- Cuts grass on a robotic mower; it swings freely on a pivot and folds away when it strikes something hard.
- Datum: the pivot's axis, 53.5 mm from the spindle.
- Pivot: shoulder 5.7 mm across and 1 mm high, under a head of 9.5 mm. The blade needs axial play to swing.
- The outermost corners must sweep a radius of 80 mm; a fixed wall stands at 82.5.
- Folded inward, it must stay within 66 mm of the spindle and clear screw heads out to 15 mm.
- Spindle speed 3,200 rpm, one direction at a time.
- Wet grass, sand, now and then a stone. Owners replace it and may turn it over.
- 60,000 a year, plus spares.

Sixty thousand thin, flat pieces call for stamping. I use 420 stainless steel because it hardens to hold an edge and resists wet grass.

The blade is 35 × 18 × 0.6 mm and reaches 26 mm beyond its pivot, so its corners run at √(79.5² + 9²) = 80 mm. Behind the pivot only 9 mm remain, and folded back it stays within 63 mm of the spindle.

At 0.6 mm it weighs 2.5 g and pulls outward with 0.00253 × 335² × 0.0624 = about 18 N. Beside the hole that is roughly 3 N/mm², so strength does not ask for more thickness, and a light blade does less harm. On the 1 mm shoulder it has 0.4 mm of play; the 6 mm hole is 0.3 mm wider than the pin.

Both long edges are ground to 20°. Turning the blade over brings the second one forward.

The part in build123d (millimetres):

```python
"""Blade. Its pivot is the origin; both long edges cut."""

import math
from build123d import *

BLADE = (35, 18, 0.6)
BLADE_HOLE = 6


def tan(degrees):
    return math.tan(math.radians(degrees))


def trios(items):
    return zip([items[-1], *items[:-1]], items, [*items[1:], items[0]])


def outline(corners, inset=0.0, z=0.0, plane=Plane.XY):
    """A wire of lines and arcs, set in by inset."""
    corners = [b for a, b, c in trios(corners) if abs((b[0] - a[0]) * (c[1] - b[1]) - (b[1] - a[1]) * (c[0] - b[0])) > 1e-6]
    turn = math.copysign(1, sum(b[0] * c[1] - c[0] * b[1] for _, b, c in trios(corners)))
    bends = []
    for a, b, c in trios(corners):
        at = Vector(b[0], b[1], z)
        u, v = (Vector(a[0], a[1], z) - at).normalized(), (Vector(c[0], c[1], z) - at).normalized()
        half, middle, convex = math.acos(u.dot(v)) / 2, (u + v).normalized(), -turn * math.copysign(1, u.cross(v).Z)
        at += middle * (convex * inset / math.sin(half))
        r = b[2] and max(b[2] - convex * inset, 0.4)
        bends.append([at + u * (r / math.tan(half)), at + middle * (r / math.sin(half) - r), at + v * (r / math.tan(half))])
    edges = []
    for _, bend, following in trios([[plane.from_local_coords(p) for p in bend] for bend in bends]):
        if (bend[0] - bend[2]).length > 1e-6:
            edges.append(Edge.make_three_point_arc(*bend))
        edges.append(Edge.make_line(bend[2], following[0]))
    return Wire(edges)


def stack(corners, *levels, plane=Plane.XY):
    """An outline carried through levels (z, inset)."""
    return Solid.make_loft([outline(corners, inset, z, plane) for z, inset in levels], ruled=True)


BLADE_BEVEL = 20

length, width, t = BLADE
with BuildPart() as blade:
    with BuildSketch():
        with Locations((length / 2 - width / 2, 0)):
            Rectangle(length, width)
        Circle(BLADE_HOLE / 2, mode=Mode.SUBTRACT)
    extrude(amount=t)
    for s in (1, -1):
        add(stack([(s * width / 2, 0, 0), (s * (width / 2 - 1 / tan(BLADE_BEVEL)), 1, 0), (s * width / 2, 1, 0)], (-width, 0), (length, 0), plane=Plane.YZ), mode=Mode.SUBTRACT)

result = blade.part
```
